This part is the base of a disposable microfluidic chip and the window through which an inverted microscope looks up into its channels.

- Fits stage holders for ISO 8037-1 slides: 75 to 76.2 mm long, 25 to 26 mm wide, 1 to 1.2 mm thick. They carry it at its ends and are open below.
- A soft, clear slab, 45 × 20 mm, is bonded to the middle of its top face. That face closes open grooves 0.05 mm deep, so it must be flat and unbroken under the slab. The bond is made by oxygen plasma, without adhesive.
- Liquid in the grooves: water-based dyes and 70% ethanol, at up to 1 bar in use and 3 bar in test.
- Users push tube pins into the slab with up to 3.2 N, taken as acting at mid-span.
- Handled by the ends with bare fingers.
- One autoclave cycle at 121 °C, empty.
- 3,000 a year, at the lowest cost that does the job.

Clear, flat and ready for a plasma bond points to glass. Soda-lime is the cheap choice and suits a single autoclave cycle; repeated cycles would justify borosilicate.

I take the small end of the standard, 75 × 25 × 1 mm, so the slide enters every holder. With 3.2 N at the middle of a span of at most 75 mm, the bending moment is 60 N·mm. Over 25 × 1²/6 = 4.17 mm³ that is 14 MPa, about half of what ground annealed glass bears for a short load, so 1 mm is enough.

The blank is scored and broken from 1 mm sheet, then ground on its four edges because fingers hold it there. The corners are clipped 1 mm at 45°, which removes the square points. There are no holes or steps: the top face stays whole under the slab, and the slide needs no drilling.

The part in OpenSCAD (millimetres):

```openscad
// Slide.

$fn = 96;

SLIDE_LENGTH = 75;
SLIDE_WIDTH = 25;
SLIDE_THICKNESS = 1;
CORNER_CLIP = 1;

module outline() {
    x = SLIDE_LENGTH / 2;
    y = SLIDE_WIDTH / 2;
    c = CORNER_CLIP;

    polygon([
        [x, -y + c], [x, y - c],
        [x - c, y], [-x + c, y],
        [-x, y - c], [-x, -y + c],
        [-x + c, -y], [x - c, -y]
    ]);
}

module slide() {
    linear_extrude(height = SLIDE_THICKNESS)
        outline();
}

slide();
```
